Our machine's front module rolls into the clean room on castors and then stands on feet. Four of the castors sit beside the base tubes rather than under them, and need a mounting. At 20 machines a year that is 80 pieces.

The tubes are 304, 50 mm wide. Measured from a tube's centre line, the castor's swivel axis is 60 away at the front tube (two places) and 45 away at the side tubes (two places).

The castor has a head 92 across and an upright stem, M20 and 14 long. From the mounting face to the bottom of the wheel is 100.5. The wheel trails its axis by 22 and can swing to any side. It is rated for 400 kg, which is the load to design for.

Once the machine is on its feet, the tubes' undersides are 120 above the floor and the wheels must hang free.

The castor stands beside its tube, so the mounting is a bracket in bending. The simplest one is a flat plate welded under the tube: 304, 130 x 130 x 15, laser-cut and tapped M20 in the middle.

At the front the axis is 35 from the tube's face, and the trailing wheel can add 22. That gives 3,924 N x 57 = 224,000 N mm. On a section of 130 x 15² / 6 = 4,875 mm³ it is 46 N/mm², well within what 304 takes.

The thickness has limits on both sides. The stem needs 14 of thread. But 20 mm would lower the mounting face to 100, and the 100.5 high castor would still touch the floor. With 15 the wheel hangs 4.5 clear.

A side of 130 covers the castor's head with 19 to spare all round. It overlaps the tube by 30 at the front and 45 at the sides, so one square plate suits both places.

The part in OpenSCAD (millimetres):

```openscad
// Castor plate. The origin is on the castor's axis, level with the tube's underside, and the plate lies below it.
// SKIRT_Z and BASE_Z are the heights of its two faces above the floor.

$fn = 96;

SKIRT_Z = 105;
BASE_Z = 120;
CASTOR_THREAD = 20;
PLATE = 130;
CORNER_R = 8;
eps = 0.01;

thickness = BASE_Z - SKIRT_Z;

translate([0, 0, -thickness])
    difference() {
        linear_extrude(thickness)
            offset(r = CORNER_R)
                square(PLATE - 2 * CORNER_R, center = true);

        translate([0, 0, -eps])
            cylinder(d = CASTOR_THREAD, h = thickness + 2 * eps);
    }
```
